A sensor bar on a robot's front deck is a folded 2 mm aluminium skin, open at its ends and underneath. This part closes its right end and gives that end a hold on the deck. Take the skin's lower front edge at the end face as datum. The bar's outline runs 128 mm back along the deck; its top is 82 mm up and reaches from 30 mm ahead of the datum to 40 mm behind it, with outside corners of 4 mm radius. Two M4 screws come up through the deck 19 mm in from the end face, 18 and 100 mm back. Nobody can reach inside with a spanner once the bar is closed. Bar and sensors weigh under 1 kg and see 3 g jolts in rain and sun. Make 100 a year, right-hand only.

Closing the end and holding the screws can be one bent piece: an upright wall with a foot turned inward along the deck. It is 2 mm 5052, the same as the skin, so both melt evenly when they are welded.

The wall's outline is the bar's outline less 2 mm, so it slips inside the skin and ends flush with it. The weld then runs along an outside edge that can be dressed before powder coating.

The bend and the foot keep to the same outline, so the end is closed down to the deck. Cut square, with 0.4 mm of play at the front, they would leave a three-cornered hole at the rear, 4 mm high and 4 mm long at the deck, and a slit at the front up to 1.8 mm wide. Rain would get in. After bending, their ends are therefore filed to the skin's slopes, at the foot 20 degrees off square in front and 47 at the rear, and the seam follows them down to the deck.

The foot is 28 mm wide. Its two 5.4 mm holes take M4 clinch nuts, pressed in beforehand, because no spanner gets in later. At 19 mm from the end the nuts stand well clear of the bend and keep 5 mm to the foot's free edge. The bend has the skin's 4 mm outside radius. A load of 30 N at 3 g asks nothing more of the sheet.

The model, in FreeCAD:

```python
"""Right cheek. The datum, the skin's lower front edge at the end face, lies at x = -158, y = -240, z = 0; +y runs back, +z up and +x inward."""

import FreeCAD as App
import Part
from FreeCAD import Vector
import math

CLINCH = {4: (5.4, 7.9, 2)}  # shank, body, height

BAR_X, BAR_H, BAR_FRONT, BAR_REAR, BAR_TOP_REAR, BAR_LEAN, BAR_WALL, BAR_EDGE = 158, 82, -240, -112, -200, 20, 2, 4
BAR_SLOPE = math.atan2(BAR_H, BAR_REAR - BAR_TOP_REAR)
BAR_FOOT = 28
BAR_SPOTS = [(139, -222), (139, -140)]
BAR_BROW = BAR_FRONT - BAR_H * math.tan(math.radians(BAR_LEAN))


def strip():
    """The section of a bent strip, foot and wall, at the bar's rear."""
    def point(x, z):
        return Vector(x, BAR_REAR, z)

    x, z = BAR_X - BAR_EDGE, BAR_EDGE  # the bend's centre
    inner = BAR_EDGE - BAR_WALL
    c = math.sqrt(0.5)
    edges = [
        Part.LineSegment(point(BAR_X - BAR_FOOT, 0), point(x, 0)),
        Part.Arc(point(x, 0), point(x + BAR_EDGE * c, z - BAR_EDGE * c), point(BAR_X, z)),
        Part.LineSegment(point(BAR_X, z), point(BAR_X, BAR_H)),
        Part.LineSegment(point(BAR_X, BAR_H), point(BAR_X - BAR_WALL, BAR_H)),
        Part.LineSegment(point(BAR_X - BAR_WALL, BAR_H), point(BAR_X - BAR_WALL, z)),
        Part.Arc(point(BAR_X - BAR_WALL, z), point(x + inner * c, z - inner * c), point(x, BAR_WALL)),
        Part.LineSegment(point(x, BAR_WALL), point(BAR_X - BAR_FOOT, BAR_WALL)),
        Part.LineSegment(point(BAR_X - BAR_FOOT, BAR_WALL), point(BAR_X - BAR_FOOT, 0)),
    ]
    return Part.Face(Part.Wire([e.toShape() for e in edges]))


def make_inside():
    """The space inside the skin."""
    lean = math.radians(BAR_LEAN)

    def front(z):
        return Vector(0, BAR_FRONT - z * math.tan(lean) + BAR_WALL / math.cos(lean), z)

    def rear(z):
        return Vector(0, BAR_REAR - z / math.tan(BAR_SLOPE) - BAR_WALL / math.sin(BAR_SLOPE), z)

    bottom, top = BAR_WALL - BAR_EDGE, BAR_H - BAR_WALL  # the skin's slopes, carried on below the foot
    profile = Part.makePolygon([rear(bottom), rear(top), front(top), front(bottom), rear(bottom)])
    inside = Part.Face(profile).extrude(Vector(2 * BAR_X, 0, 0))
    corners = [e for e in inside.Edges if e.CenterOfMass.z > top - 0.1 and e.BoundBox.YLength < 0.1]
    return inside.makeFillet(BAR_EDGE - BAR_WALL, corners)


def make_left_cheek():
    """Closes the bar's end, and has a foot for the screws."""
    cheek = strip().extrude(Vector(0, BAR_BROW - BAR_REAR, 0))
    cheek = cheek.common(make_inside())  # wall, bend and foot all meet the skin; the ends of bend and foot are filed to its slopes
    holes = [Part.makeCylinder(CLINCH[4][0] / 2, BAR_WALL, Vector(x, y, 0)) for x, y in BAR_SPOTS]
    return cheek.cut(holes)


cheek = make_left_cheek().mirror(Vector(0, 0, 0), Vector(1, 0, 0))

result = cheek
Part.show(result)
```
